Each arm of a hot-air drone is an aluminium tube, 14 mm outside and 12.6 mm inside, held in an aluminium block; this part goes between them and slows the heat that runs down the tube, at about 90 °C there. The block's bore is 18 mm and 16 mm long behind a 21 mm round front face. From that face the tube's end must stop 14.5 mm in, and a 1.5 mm pin crosses from block to tube at 9 mm. Motor leads run on out of the tube, a foam seal is bonded in front of the block, and a hard landing brings 12.4 N m. Four arms make 400 a year.

The joint has to be stiff and yet conduct badly, and it is round throughout, so I turn a bush from phenolic laminate.

Its wall is about 2 mm, all that the two diameters allow. Outside it measures 17.96 mm and inside 14.04 mm, which leaves 0.04 mm on each diameter for adhesive. Spread over 15.5 mm of tube, the landing moment presses the bore with about 6 x 12,400 / (14 x 15.5²) = 22 MPa, modest for this laminate.

A flange 21 mm across and 1 mm thick stops the bush on the block's face and gives the seal a surface that is not metal. At the inner end the bore narrows to 12.6 mm. This shoulder stops the tube at the right depth and runs flush with its inside, so the leads meet no step. A 1.6 mm cross hole in one wall lets the pin through.

The model, in OpenSCAD:

```openscad
// Thermal break.

$fn = 96;

LEAD_IN = 0.3;
SPAR_D = 14;
SPAR_WALL = 0.7;
SPAR_END = 131.5;
SNOUT_AT = 117;
SNOUT_D = 21;
BREAK_D = 18;
BREAK_L = 16;
BREAK_FLANGE = 1;
BOND = 0.04;  // play on a diameter, for the adhesive
PIN_AT = 126;
PIN_HOLE = 1.6;

BREAK_SEAT = SPAR_END - SNOUT_AT;
BREAK_OUTSIDE = [
    [SNOUT_D, -BREAK_FLANGE],
    [SNOUT_D, 0],
    [BREAK_D - BOND, 0],
    [BREAK_D - BOND, BREAK_L - LEAD_IN],
    [BREAK_D - BOND - 2 * LEAD_IN, BREAK_L]
];
BREAK_INSIDE = [
    [SPAR_D - 2 * SPAR_WALL, BREAK_L],
    [SPAR_D - 2 * SPAR_WALL, BREAK_SEAT],
    [SPAR_D + BOND, BREAK_SEAT],
    [SPAR_D + BOND, -BREAK_FLANGE + LEAD_IN],
    [SPAR_D + BOND + 2 * LEAD_IN, -BREAK_FLANGE]
];

// The section of a round piece: [diameter, z] points.
module half_section(points) {
    polygon([for (p = points) [p[0] / 2, p[1]]]);
}

// A round bar or bore that lies along x.
module along_x(d, x0, x1, y = 0, z = 0) {
    translate([x0, y, z])
        rotate([0, 90, 0])
            cylinder(d = d, h = x1 - x0);
}

difference() {
    rotate_extrude()
        half_section(concat(BREAK_OUTSIDE, BREAK_INSIDE));
    along_x(PIN_HOLE, -BREAK_D, 0, z = PIN_AT - SNOUT_AT);
}
```
